Two of these cheeks, 32 mm apart inside, hold a vertical thruster under the top rail of an underwater vehicle; 96 are needed a year. Take the middle of the rail's underside as datum. A 4 mm pad, 45 mm wide, is welded there and carries both. The thruster is a 100 mm cylinder whose tail centre lies 97.5 mm inboard and 212 mm down; its axis rises, leaning 15° inboard from plumb. Two 12 mm wide band clamps, 132 and 175 mm from the tail, pull it against the cheeks, passing 70 mm from its axis. Under the first band the cylinder has a groove 6.4 mm wide and 2 mm deep. Thrust along the axis peaks at 1,083 N, either way, in sea water.

The plate must seat a round body, pass two clamps and take thrust that friction alone shouldn't carry. All of that lies in one plane, so a laser-cut 5 mm plate of weldable 6061-T6 does it without machining.

The straight edge beside the cylinder lies 47.4 mm from its axis, where a plate 16 mm off centre touches a 50 mm radius. A tooth 6 mm wide reaches 1.9 mm into the groove. It takes half the thrust, 542 N, over 6 × 5 mm: 18 MPa in shear. Slots of 5 × 16 mm let the bands through with 4 mm to spare in width.

The thrust line passes 147 mm from the middle of the weld. That gives 80 N m on a 43 mm long seat, or 52 MPa, which the softened metal beside the weld can bear.

The part in CadQuery (millimetres):

```python
"""Bracket cheek. Two of these cradle a vertical thruster; its band clamps pass through the slots."""

from math import cos, radians, sin, sqrt, tan
import cadquery as cq

WIDTH = 840
TOP_Z = 1765
RAIL = 45
RAIL_Y = (WIDTH - RAIL) / 2
LIFT_TAIL, LIFT_CANT = (490, 300, 1553), 15
POD_D = 100
BAND_W = 12
BAND_DROP = 20
GROOVE_Z = 132
GROOVE_DEPTH = 2
PEG = (6, 16)
CHEEK_T = 5
CHEEK_GAP = 32
LIFT_BANDS = (GROOVE_Z, 175)
PAD = (85, RAIL, 4)


def polar(r, angle):
    return r * cos(radians(angle)), r * sin(radians(angle))


def on_lift_axis(s, out):
    """(y, z) of a point s along a vertical thruster and out from its axis, taken from the top rail's underside."""
    (a, b), (c, d) = polar(s, 90 + LIFT_CANT), polar(out, LIFT_CANT)
    return LIFT_TAIL[1] - RAIL_Y + a + c, LIFT_TAIL[2] - TOP_Z + b + d


cradle, top, outer = sqrt(POD_D ** 2 - CHEEK_GAP ** 2) / 2, -PAD[2], RAIL / 2 - 2
low = on_lift_axis(LIFT_BANDS[0] - 22, cradle)
corner = on_lift_axis(LIFT_BANDS[0] - 22, 85)
high = (low[0] - (top - low[1]) * tan(radians(LIFT_CANT)), top)
tip, half = sqrt((POD_D - 2 * GROOVE_DEPTH) ** 2 - CHEEK_GAP ** 2) / 2 + 0.2, PEG[0] / 2
tooth = [on_lift_axis(GROOVE_Z + s, out) for s, out in ((half, cradle), (half, tip), (-half, tip), (-half, cradle))]

slots = (
    cq.Sketch()
    .push([on_lift_axis(s, POD_D / 2 + BAND_DROP + CHEEK_T / 2) for s in LIFT_BANDS])
    .rect(CHEEK_T, BAND_W + 4, angle=LIFT_CANT)
    .reset()
    .vertices()
    .fillet(1.5)
)

cheek = (
    cq.Workplane("XY")
    .polyline([low, corner, (outer, top - 11), (outer, top), high, *tooth])
    .close()
    .extrude(CHEEK_T)
    .edges("|Z")
    .edges(cq.selectors.NearestToPointSelector((*corner, CHEEK_T / 2)))
    .fillet(5)
    .cut(cq.Workplane("XY").placeSketch(slots).extrude(CHEEK_T))
)

result = cheek
```
